Springy stainless welding wire likes to jump off its spool and snag. We want something over the open side of the spool, turning with it, that hinders this.

- The spool is 200 mm across. It sits on a hub 50 mm across that stands 2 mm proud of the spool's outer face.
- A hand nut, at most 65 mm across, closes the hub; its underside is 2.5 mm above the spool's face.
- A fixed guard surrounds most of the spool, 266 mm inside.
- It must come off by hand with the nut at each spool change, and weigh little.
- There is no load beyond its own weight and a stray loop of wire.
- 200 a year.

A plain disc is enough, cut by laser from 2 mm ABS sheet. At this number no mould pays for a flat piece, and the sheet needs no finish.

Its diameter is 230 mm. It overhangs the spool's rim by 15 mm all round and narrows the gap to the guard from 33 to 18 mm, so a loose loop finds less room to slip out. The 18 mm that stays keeps a slightly bent disc from rubbing on the guard.

The 50.4 mm hole drops over the hub with 0.2 mm to spare on each side. At 2 mm thick the disc ends level with the hub and has 0.5 mm of play under the hand nut, so it is held without being clamped and the nut stays free to do its own job. It needs no screws. It weighs 79 cm³ × 1.05 = 83 g.

CAD program (FreeCAD, mm):

```python
"""Spool cover."""

import FreeCAD as App
import Part
from FreeCAD import Vector

SPOOL_TO = 88
SPOOL_COVER_D, HUB_END = 230, 90
HUB_D = 50

thick = HUB_END - SPOOL_TO
disc = Part.makeCylinder(SPOOL_COVER_D / 2, thick)
bore = Part.makeCylinder((HUB_D + 0.4) / 2, thick + 2, Vector(0, 0, -1))

result = disc.cut(bore)
Part.show(result)
```
